One block must join pump, valve, vacuum switch and cup holder of a gripper without hoses, at 0.6 bar of vacuum. From its upper face, z down, the pump has its port at (-4.5, 0) and M3 screws at (-11, ±17.5); the valve has its port at (4.5, 0) and screws at (21.5, ±6). The switch has an M5 stub at (4.5, 16). Four M4 posts on a 55 mm circle at 45° carry everything. A housing floor lies from z = 8.9 to 11.4, with a 50.4 mm hole and screws at (0, ±28.25). The cup holder meets the block at z = 34.4 with a spigot 14.7 mm across and 3 mm high, and two M4 screws on a 28 mm circle at -20°. A 15 x 2 mm filter disc must fit in between. Cups pull with up to 48 N. Yearly volume: 800.

Ports, threads and seals call for tight metal, and the outside is a stepped round, so it is turned from 6061 bar, then milled (the flats), drilled, tumbled and anodised.

A flange 63 mm across and 8.9 mm thick takes pump, valve, posts and housing. Below it a 50 mm neck passes through the housing floor, and a 38 mm stem reaches the cup holder. The neck carries eight flats, 48 mm across.

Both 3 mm ports drop straight into a 13 mm chamber in the stem. Its mouth widens to 15 mm for 5 mm: 2 mm for the filter and 3 mm for the holder's spigot, which keeps the filter in. A 1.5 mm deep recess round it squeezes a 2 mm O-ring by 0.5 mm.

The switch lies away from the chamber. A 2.5 mm cross hole, drilled from the rim and closed by an M3 set screw with a sealing patch, joins it to the valve's port.

CAD program (build123d, mm):

```python
"""Manifold. z points down; the upper face, z = 0 in the brief, lies at z = 79.6 here."""

import math
from build123d import *

METRIC = {2.5: (0.45, 2.9, 4.5, 2), 3: (0.5, 3.4, 5.5, 2.5), 4: (0.7, 4.5, 7, 3), 5: (0.8, 5.5, 8.5, 4), 6: (1, 6.6, 10, 5), 8: (1.25, 9, 13, 6), 10: (1.5, 11, 16, 8)}
LEAD_IN = 0.5
M3_THREAD = 7
HOLDER_THREAD = 9.5
BOARD = 1.6
THICK_GROOVE = (2.6, 1.5)


def polar(radius, angle):
    return radius * math.cos(math.radians(angle)), radius * math.sin(math.radians(angle))


def circle_of(diameter, count, start=0):
    return [polar(diameter / 2, start + 360 * k / count) for k in range(count)]


HOLDER_TURN = -20
COLLAR_END = 16
GRIPPER_WALL = 2.5
TUB_END = 91
MANIFOLD_D, NECK_D, NECK_END, STEM_D, STEM_END = 63, 50, 101, 38, 114
NECK_FLATS, NECK_ACROSS, NECK_FLAT_TOP = 8, 48, TUB_END + 1
POST_CIRCLE = 55
UPPER_POST = 22
LOWER_POST = 40
MANIFOLD_TOP = COLLAR_END + UPPER_POST + BOARD + LOWER_POST
PORT_SPOTS, PORT_D, PLENUM_D, HOLDER_SCREWS = ((-4.5, 0), (4.5, 0)), 3, 15, 28
PUMP_SCREWS, VALVE_SCREWS = ((-11, 17.5), (-11, -17.5)), ((21.5, 6), (21.5, -6))
PLENUM_DEPTH = 12
HOLDER_PILOT = 3
FILTER_THICK = 2
SENSOR_SPOT = (PORT_SPOTS[1][0], 16)
SENSOR_THREAD = 5
SENSOR_WAY_Z = MANIFOLD_TOP + 6
SENSOR_WAY_D = 2.5


def broken(corners):
    """A closed half section (diameter, z); a third number breaks that corner."""
    points = []
    for before, corner, after in zip(corners[-1:] + corners[:-1], corners, corners[1:] + corners[:1]):
        for d, z, *_ in (before, after) if len(corner) > 2 else ():
            share = corner[2] / math.hypot((d - corner[0]) / 2, z - corner[1])
            points.append((corner[0] + (d - corner[0]) * share, corner[1] + (z - corner[1]) * share))
        if len(corner) == 2:
            points.append(corner)
    return points


def half_section(corners):
    """The sketch of a round piece, to be revolved about z."""
    return Face(Wire.make_polygon([(d / 2, 0, z) for d, z in broken(corners)]))


def bores(spots, diameter, start, end, plane=Plane.XY, draft=0):
    """Round holes or bosses at these spots of a plane, from one height to another; with draft they narrow toward the end."""
    way, length = plane.z_dir * (1 if end > start else -1), abs(end - start)
    feet = [Plane(plane.from_local_coords((x, y, start)), plane.x_dir, way) for x, y in spots]
    if draft:
        return [Solid.make_cone(diameter / 2, diameter / 2 - length * math.tan(math.radians(draft)), length, foot) for foot in feet]
    return [Solid.make_cylinder(diameter / 2, length, foot) for foot in feet]


CENTRE = [(0, 0)]
POST_SPOTS = circle_of(POST_CIRCLE, 4, 45)
TUB_SPOTS = circle_of(56.5, 2, 90)
HOLDER_SPOTS = circle_of(HOLDER_SCREWS, 2, HOLDER_TURN)
SENSOR_WAY = Plane((SENSOR_SPOT[0], MANIFOLD_D / 2, SENSOR_WAY_Z), (0, 0, 1), (0, 1, 0))


def manifold_profile():
    floor = TUB_END - GRIPPER_WALL
    return [(0, MANIFOLD_TOP), (MANIFOLD_D, MANIFOLD_TOP, LEAD_IN), (MANIFOLD_D, floor, LEAD_IN), (NECK_D, floor), (NECK_D, NECK_END, 1.5), (STEM_D, NECK_END), (STEM_D, STEM_END, LEAD_IN), (0, STEM_END)]


def neck_outline():
    with BuildSketch(mode=Mode.PRIVATE) as outline:
        RegularPolygon(NECK_ACROSS / 2, NECK_FLATS, major_radius=False)
    return outline.sketch


with BuildPart() as manifold:
    revolve(half_section(manifold_profile()), Axis.Z)
    with BuildSketch(Plane.XY.offset(NECK_FLAT_TOP)):
        Circle(MANIFOLD_D / 2)
        add(neck_outline(), mode=Mode.SUBTRACT)
    extrude(amount=NECK_END - NECK_FLAT_TOP, mode=Mode.SUBTRACT)
    for d, depth in ((PLENUM_D - 2, PLENUM_DEPTH), (PLENUM_D, HOLDER_PILOT + FILTER_THICK), (PLENUM_D + 2 * THICK_GROOVE[0], THICK_GROOVE[1])):
        add(bores(CENTRE, d, STEM_END, STEM_END - depth), mode=Mode.SUBTRACT)
    add(bores(PORT_SPOTS, PORT_D, MANIFOLD_TOP, STEM_END), mode=Mode.SUBTRACT)
    add(bores([*PUMP_SCREWS, *VALVE_SCREWS], 3, MANIFOLD_TOP, MANIFOLD_TOP + M3_THREAD) + bores(TUB_SPOTS, 3, MANIFOLD_TOP, TUB_END) + bores(POST_SPOTS, 4, MANIFOLD_TOP, TUB_END), mode=Mode.SUBTRACT)
    add(bores(HOLDER_SPOTS, 4, STEM_END, STEM_END - HOLDER_THREAD), mode=Mode.SUBTRACT)
    add(bores([SENSOR_SPOT], 5, MANIFOLD_TOP, MANIFOLD_TOP + SENSOR_THREAD) + bores([SENSOR_SPOT], 5 - METRIC[5][0], MANIFOLD_TOP, SENSOR_WAY_Z + 0.3), mode=Mode.SUBTRACT)
    add(bores(CENTRE, SENSOR_WAY_D, 0, -MANIFOLD_D / 2, SENSOR_WAY) + bores(CENTRE, 3, 0, -SENSOR_THREAD, SENSOR_WAY), mode=Mode.SUBTRACT)

result = manifold.part
```
